- Job: join two equal servos of a robot's leg joint rigidly, so that their roll and pitch axes cross at a right angle.
- Datum: the point where the roll axis meets the front of the roll servo's flange. x is across, y toward both servos' far ends, z forward.
- Roll servo: M2.5 nuts at x = ±17.3, y = -2 to 38 in steps of 8, and at x = ±11, y = 49.3. Its case, 29 mm wide, stands 5 mm through the flange plane up to y = 46.5.
- Pitch servo: axis along x at z = 32.5; outer flange faces at x = ±18. Nuts at z = 15.2 with the same y steps, and at z = 21.5, y = 49.3.
- A yoke swings below y = 16. Stay under y = 54, where folded legs meet.
- Leads up to 4.5 mm thick pass between the servos. At the ankles an M2.5 screw holds their clip at y = 50, x = 5 or -5 by side.
- 8 N m about either axis.
- 24 a year, for left and right, hip and ankle.

Square faces decide whether the axes cross, so the frame is milled from 6061-T6; a bent bracket would add the error of its bends.

A flat 3 mm frame lies on the roll servo's flange, open in the middle for the case and the leads. Two 3 mm cheeks rise from it outside the pitch servo's flanges. They are 36.1 mm apart, which leaves 0.1 mm of play on 36, and their mouth is chamfered.

The roll servo's screws sit at y = 22 and 49.3. Over those 27.3 mm, 8 N m gives 293 N, or 147 N on each of two screws. The frame begins at y = 18, clear of the yoke, and ends at 53.

A pad on the top bar deepens the clip's thread to 5.5 mm. It has a hole on each side of the middle, so one piece serves all four places.

The part in CadQuery (millimetres):

```python
"""Pairing frame. Joins pitch and roll servo. Its back, z = 0, lies on the roll servo's flange; y points to both far ends."""

import cadquery as cq

BOTH = (1, -1)
CLEAR = {2: 2.2, 2.5: 2.7, 3: 3.2, 4: 4.3}  # clearance hole by thread
GAP = 0.3  # round a servo's cover, and on its pilot
LEAD_IN = 0.3
FORK_PLAY = 0.1
COVER_R = 3.5
TONGUE_T = 3
EAR_T = 3


class Servo:
    def __init__(self, width, far, thick, span, body, row, end_row, proud):
        self.width = width  # over the flanges
        self.far = far  # from the axis to the far end
        self.thick = thick
        self.span = span  # over the two flanges, along the axis
        self.body = body  # width between the flanges
        self.row = row  # the flanges' M2.5 nuts stand at x = +-row
        self.end_row = end_row  # and two more across the far end
        self.proud = proud

    @property
    def face(self):
        return self.thick / 2 + self.proud

    @property
    def fork(self):
        """From the middle to an ear's inner face."""
        return (self.span + FORK_PLAY) / 2

    @property
    def body_far(self):
        return self.far - (self.width - self.body) / 2

    @property
    def end_y(self):
        return self.far - (self.width / 2 - self.row)


LARGE = Servo(width=40.2, far=52.1, thick=46, span=36, body=29, row=17.3, end_row=11, proud=3)
YOKE_REAR = 21.5
ROLL_Y = YOKE_REAR + TONGUE_T + LARGE.face
PAIR_Y = ROLL_Y - LARGE.span / 2
PAIR_FOOT, PAIR_CHEEK, PAIR_TOP, PAIR_NOSE = 18, 26.5, 53, 7
PAIR_ROLL_HOLES = [(s * x, z) for s in BOTH for x, z in ((LARGE.row, 22), (LARGE.end_row, LARGE.end_y))]
PAIR_PITCH_HOLES = [(LARGE.row, 30), (LARGE.end_row, LARGE.end_y)]
PAIR_PAD = (16, 2.5)  # width and height of a pad on the frame's top bar, with a hole for the left ankle's clip and one for the right's
PAIR_CLIP = (5, 50)


def fork_mouth(fork, servo):
    """The two edges that a servo meets first."""
    return fork.edges("|Y").edges(">Z").filter(lambda e: abs(abs(e.Center().x) - servo.fork) < 0.01)


half, inner, top = LARGE.fork + EAR_T, LARGE.body / 2 + GAP, LARGE.body_far + GAP

window = cq.Workplane("XY").rect(2 * inner, 2 * top).extrude(EAR_T).edges("|Z").fillet(COVER_R)
roll_holes = cq.Workplane("XY").pushPoints(PAIR_ROLL_HOLES).circle(CLEAR[2.5] / 2).extrude(EAR_T)
pad = cq.Workplane("XY", origin=(0, top, EAR_T)).box(PAIR_PAD[0], PAIR_TOP - top, PAIR_PAD[1], centered=(True, False, False))
clip_holes = (
    cq.Workplane("XY")
    .pushPoints([(s * PAIR_CLIP[0], PAIR_CLIP[1]) for s in BOTH])
    .circle(2.5 / 2)
    .extrude(EAR_T + PAIR_PAD[1])
)

frame = (
    cq.Workplane("XY", origin=(0, PAIR_FOOT, 0))
    .box(2 * half, PAIR_TOP - PAIR_FOOT, EAR_T, centered=(True, False, False))
    .cut(window)
    .cut(roll_holes)
    .union(pad)
    .cut(clip_holes)
)

for x in (LARGE.fork, -half):
    cheek = (
        cq.Workplane("YZ", origin=(x, 0, 0))
        .polyline([
            (PAIR_CHEEK, 0),
            (PAIR_TOP, 0),
            (PAIR_TOP, PAIR_Y - PAIR_NOSE),
            (top, PAIR_Y - PAIR_NOSE),
            (top, PAIR_Y - inner),
            (PAIR_CHEEK, PAIR_Y - inner),
        ])
        .close()
        .pushPoints([(z, PAIR_Y - y) for y, z in PAIR_PITCH_HOLES])
        .circle(CLEAR[2.5] / 2)
        .extrude(EAR_T)
    )
    frame = frame.union(cheek)

result = fork_mouth(frame, LARGE).chamfer(LEAD_IN)
```
